- Lifts one corner of a toy quadcopter, turning clockwise seen from above: 0.32 N at 4,700 rpm in hover, 0.45 N at 5,600 rpm flat out. The drive can give 5.1 mN m at that speed.
- Datum: rotor axis, z up from the body's seam. Sizes in mm.
- Shaft: a collar 4.2 across ends at z 13.1; above it a hexagon, 2.6 across flats, runs to z 23.5 and is tapped M1.6. The screw is 5 long with a 3.2 head, and a parent must be able to undo it.
- Neighbours: the next rotors' axes are 145 away; they turn the other way, on the same shaft. A guard's rim has an inner radius of 75.2; its spokes climb to it from below, their upper edge passing radius 67.8 at z 16.2 and 73.8 at z 26.5. A motor tower, up to z 18.6, reaches 19.7 from the axis on one side.
- Children handle it, and it will hit things. EN 71-1 applies.
- 200,000 a year.

Power falls as the disc grows, so I take the largest that fits with a margin: 135 across, which leaves 10 between neighbours, 7.7 to the rim and about 5.5 to the guard's spokes. PP bends when a blade hits something, where a stiffer plastic would snap.

The blade is about 20 wide near the root and 10 at the tip. Its pitch falls from 16° inboard to about 12° at the tip, because the tip moves faster through the same downwash. It thins from 1.7 at the hub to 0.8. For small fingers, the edges stay at least 0.7 thick and the tip's corners are rounded to 4.3.

The hub stands on the collar and carries the blades high enough to clear the motor tower. Its hexagonal socket has 0.06 of play at the mouth and closes to 0.04 tight at the top, so it starts easily and ends without shake. A 1.2 floor above the shaft takes the screw, with the head sunk in a 3.6 recess.

Without a mark, nothing tells this propeller from its anticlockwise twin, which fits the same shaft. If a parent swaps them, that corner pushes down and the craft tips over at take-off. So each blade has a raised A on top, 3 high and 0.2 proud, 15 from the axis; with one on both blades, the propeller stays in balance. I ask the twin's designer for a B of the same size in the same places. The instructions must show which goes where.

CAD program (CadQuery, mm):

```python
"""Propeller CW."""

import math
import cadquery as cq

DRAFT = 0.6
RISE = math.tan(math.radians(DRAFT))
FLATS = 2.6
SHAFT_TOP = 23.5
PROP_SCREW_D = 1.6
PROP_D, HUB_D, HUB_Z, HUB_TOP, HUB_FLOOR, HUB_BORE = 135, 6.5, 13.1, 27.5, 1.2, 3.6
HUB_BLEND, HUB_FIT = 1.5, (0.06, -0.04)  # the hub stands on the collar; its socket has this play at its mouth and at its top
BLADE_Z, CAMBER_R, EDGE_T = 26.2, 50, 0.7
BLADE = [(0, 0, 1.7, 9, -9), (10, 10, 1.4, 8, -13), (20, 16, 1.15, 7, -15.5), (32, 16, 1, 7, -14), (44, 14.5, 0.9, 6.5, -11.5),
         (56, 13, 0.85, 6, -9.5), (69, 12, 0.8, 5.5, -7.5)]  # radius, pitch angle at the spar, thickness, stock ahead of and behind it
LEADING = [(10, 5.4), (35, 5.7), (PROP_D / 2, 4.3)]
TRAILING = [(PROP_D / 2, -5.7), (20, -14.2), (4, -5)]
TIP_R = 4.3
LETTER_R, LETTER_T = 15, 0.2  # a raised A on each blade tells this propeller from its twin


def blend(rows, x):
    """The other columns of a table at x, on smooth curves that never overshoot it and end level."""
    x = min(x, rows[-1][0])
    k = min(sum(r[0] <= x for r in rows), len(rows) - 1)

    def slope(i, c):
        if i in (0, len(rows) - 1):
            return 0
        p, q = ((rows[j + 1][c] - rows[j][c]) / (rows[j + 1][0] - rows[j][0]) for j in (i - 1, i))
        return 2 * p * q / (p + q) if p * q > 0 else 0

    a, b = rows[k - 1], rows[k]
    h = b[0] - a[0]
    t = (x - a[0]) / h
    return [(1 + 2 * t) * (1 - t) ** 2 * a[c] + t * (1 - t) ** 2 * h * slope(k - 1, c) + t * t * (3 - 2 * t) * b[c] + t * t * (t - 1) * h * slope(k, c)
            for c in range(1, len(a))]


def post(d, z0, z1, draft):
    """A round post or hole, d across at z0, that narrows toward z1 by its draft."""
    high = z1 - z0
    return cq.Solid.makeCone(d / 2, d / 2 - high * math.tan(math.radians(draft)), high, cq.Vector(0, 0, z0))


def lead_in(d, z, size=0.3):
    """The chamfer at the mouth z of a hole that runs up."""
    return post(d + 2 * size, z, z + size + 0.05, 45)


def blade_z(x, y):
    """The middle of the blades' thickness, for the propeller that turns anticlockwise."""
    pitch = math.copysign(blend(BLADE, abs(x))[0], x) if abs(x) > BLADE[1][0] else BLADE[1][1] * math.sin(x / BLADE[1][0] * 1.1) / math.sin(1.1)
    return BLADE_Z + y * math.tan(math.radians(pitch)) - y * y / (2 * CAMBER_R)


BLADE_STATIONS = [BLADE[-1][0] * k / 12 for k in range(-12, 13)]


def blade_section(x):
    _, thick, ahead, behind = blend(BLADE, abs(x))
    y0, y1 = (behind, ahead) if x >= 0 else (-ahead, -behind)
    ys = [(y0, EDGE_T), ((y0 + y1) / 2, thick), (y1, EDGE_T)]
    top, under = (
        cq.Edge.makeSpline([cq.Vector(x, y, blade_z(x, y) + side * t / 2) for y, t in ys], parameters=[0, 1, 2])
        for side in (1, -1)
    )
    return cq.Wire.assembleEdges([
        top,
        cq.Edge.makeLine(top.endPoint(), under.endPoint()),
        under,
        cq.Edge.makeLine(under.startPoint(), top.startPoint()),
    ])


def blade_plan():
    """The outline of both blades from above, with its corners rounded."""
    start = (-TRAILING[-1][0], -TRAILING[-1][1])
    leading = cq.Edge.makeSpline([cq.Vector(x, y, HUB_Z) for x, y in [start, *LEADING]])

    # the tip's arc touches the leading edge where its centre lies TIP_R inside the tip
    low, high = 0.0, 1.0
    for _ in range(50):
        t = (low + high) / 2
        if leading.positionAt(t).x + TIP_R * leading.tangentAt(t).y < PROP_D / 2 - TIP_R:
            low = t
        else:
            high = t
    touch, along = leading.positionAt(t), leading.tangentAt(t)
    tip = cq.Vector(PROP_D / 2, touch.y - TIP_R * along.x, HUB_Z)

    corners = [tip, *(cq.Vector(x, y, HUB_Z) for x, y in TRAILING)]
    half = [
        leading.trim(leading.paramAt(0.0), leading.paramAt(t)),
        cq.Edge.makeTangentArc(touch, along, tip),
        *(cq.Edge.makeLine(a, b) for a, b in zip(corners, corners[1:])),
    ]
    other = [e.rotate(cq.Vector(0, 0, 0), cq.Vector(0, 0, 1), 180) for e in half]
    plan = cq.Wire.assembleEdges(half + other)
    plan = plan.fillet2D(TIP_R, [v for v in plan.Vertices() if abs(v.X) > PROP_D / 2 - 1 and abs(v.Y) > 5])
    return plan.fillet2D(2, [v for v in plan.Vertices() if abs(abs(v.X) - TRAILING[1][0]) < 0.1])


def make_propeller_ccw():
    outline = cq.Workplane("XY", origin=(0, 0, HUB_Z)).add(blade_plan()).toPending().extrude(HUB_TOP + 3 - HUB_Z)

    # it flares into the blades
    under = BLADE_Z - BLADE[0][2] / 2
    neck = HUB_D / 2 + (under - HUB_BLEND - HUB_Z) * RISE
    hub = (
        cq.Workplane("XZ")
        .moveTo(neck, under - HUB_BLEND)
        .radiusArc((neck + 0.9 * HUB_BLEND, under), HUB_BLEND + 0.1)
        .lineTo(neck + HUB_BLEND, under + 0.6)
        .lineTo(0, under + 0.6)
        .lineTo(0, HUB_Z)
        .lineTo(HUB_D / 2, HUB_Z)
        .close()
        .revolve(360, (0, 0, 0), (0, 1, 0))
    )

    # socket for the shaft's flats
    socket = (
        cq.Workplane("XY", origin=(0, 0, HUB_Z))
        .polygon(6, FLATS + HUB_FIT[0], circumscribed=True)
        .workplane(offset=SHAFT_TOP - HUB_Z)
        .polygon(6, FLATS + HUB_FIT[1], circumscribed=True)
        .loft(ruled=True)
        .rotate((0, 0, 0), (0, 0, 1), 30)
    )
    screw_hole = cq.Workplane("XY", origin=(0, 0, SHAFT_TOP)).circle((PROP_SCREW_D + 0.2) / 2).extrude(HUB_TOP - SHAFT_TOP)

    return (
        cq.Workplane(obj=cq.Solid.makeLoft([blade_section(x) for x in BLADE_STATIONS]))
        .intersect(outline)
        .union(hub)
        .union(cq.Workplane(obj=post(HUB_D, BLADE_Z, HUB_TOP, 25)))
        .cut(cq.Workplane(obj=post(HUB_BORE, SHAFT_TOP + HUB_FLOOR, HUB_TOP + 1, -1)))
        .cut(screw_hole)
        .cut(cq.Workplane(obj=lead_in(FLATS + HUB_FIT[0], HUB_Z)))
        .cut(socket)
    )


def make_propeller_cw():
    # an A, 3 high: its legs and its bar
    high = HUB_TOP + 3 - HUB_Z
    letter = (
        cq.Workplane("XY", origin=(LETTER_R, 0, HUB_Z))
        .polyline([(-1.4, -1.5), (-0.8, -1.5), (0, 0.7), (0.8, -1.5), (1.4, -1.5), (0.3, 1.5), (-0.3, 1.5)])
        .close()
        .extrude(high)
        .moveTo(0, -0.6)
        .rect(1.4, 0.5)
        .extrude(high)
    )
    letters = letter.union(letter.rotate((0, 0, 0), (0, 0, 1), 180))

    propeller = make_propeller_ccw().mirror("XZ")
    raised = letters.intersect(propeller.translate((0, 0, LETTER_T)))  # the letters follow the blades' top
    return propeller.union(raised)


result = make_propeller_cw()
```
